- The seat above a front air spring; it passes the wheel's load into the suspension tower.
- Datum: the spring's axis at the cap's underside. x runs along the bus, y outward.
- Two upright tower plates face each other at x ±184. At this height they end at y -5 on the outboard side.
- The spring's head is a disc of 216 with two M10 bolts from below at x ±155, y 0, and an air port at y 75 that needs a hose passage from above.
- A damper's fork hangs from the underside at y -180, its two cheeks 40 to 52 from the middle.
- Load: 35 kN upward when laden, up to 3 g; the damper can pull down with 50 kN.
- Road spray. 100 a year.

The spring's axis lies just outside the edge of the tower plates, so the cap has to bridge between them and also reach outward. I use flat S355 plate of 25, laser cut.

Taken as a beam 368 long under a disc of 216, it sees 17.5 kN x 130 mm = 2.28 kN m. Counting only the plate from the disc's inboard rim outward, 207 mm net of the port's hole, the bending is about 106 MPa, or 317 MPa at 3 g against a yield of 345. That is close. The inboard part helps, but the outer half has no tower plate under its ends, so the first cap is to be load-tested.

The plate runs inward to y -230, which gives weld length along both tower plates and steel over the damper's fork. Outboard it tapers to y 125, as only the disc's rim needs support there. The bolt holes are tapped M10 through the full thickness, so no nuts are needed above. A hole of 26 lets the air fitting through.

CAD program (CadQuery, mm):

```python
"""Front spring cap."""

import cadquery as cq

TOWER_GAP = 368
FRONT_CAP = 25
SPRING_EARS = [(-155, 0), (155, 0)]
SPRING_PORT = 75

half = TOWER_GAP / 2

result = (
    cq.Workplane("XY")
    .polyline([(half, -230), (half, 20), (70, 125), (-70, 125), (-half, 20), (-half, -230)])
    .close()
    .extrude(FRONT_CAP)
    .edges("|Z")
    .edges(">Y")
    .fillet(30)
    .faces(">Z")
    .workplane(origin=(0, 0, 0))
    .pushPoints(SPRING_EARS)
    .hole(10)
    .pushPoints([(0, SPRING_PORT)])
    .hole(26)
)
```
